- Stiffens the foot of a column that carries a swinging lifting arm on a workshop bench.
- Neighbours: a 70 mm square steel column with a 3 mm wall, standing upright on an 8 mm steel base plate. One gusset stands in the middle of each of three column faces.
- From the column face, the plate runs out 65 mm on two sides and 90 mm on the third. One shape should serve all three.
- A fillet weld of 3 mm leg runs round the column's foot.
- Load: the arm bends the column by up to 232 N·m, in any direction it is swung to.
- Indoors, dry, painted with the column.
- 120 a year.

The gusset has to lead a bending moment from a thin tube into a flat plate. With the arm to one side, two opposite gussets can take it as a couple. Their middles are 135 mm apart, so each sees 232 / 0.135 = 1.7 kN. On the 61 × 4 mm foot that is 7 MPa. The gusset on the third face works against the column's far wall, 101 mm away, and sees 9 MPa. Plain S235 is ample.

It is a laser-cut triangle, 4 mm thick, which welds well to the 3 mm wall. It is 65 mm wide, the most that the two short sides of the plate allow, and 450 mm high.

The inner corner is cut off by 4 mm each way, so the gusset sits down over the column's own weld. Both points end in a 4 mm land. A sharp tip would burn away when welded, and would be a hazard at the bench.

CAD program (OpenSCAD, mm):

```openscad
// Gusset.

$fn = 96;

GUSSET_W = 65;
GUSSET_H = 450;
GUSSET_T = 4;
GUSSET_LAND = 4;

module gusset() {
    linear_extrude(GUSSET_T)
        polygon([
            [GUSSET_LAND, 0],
            [GUSSET_W, 0],
            [GUSSET_W, GUSSET_LAND],
            [GUSSET_LAND, GUSSET_H],
            [0, GUSSET_H],
            [0, GUSSET_LAND]
        ]);
}

gusset();
```
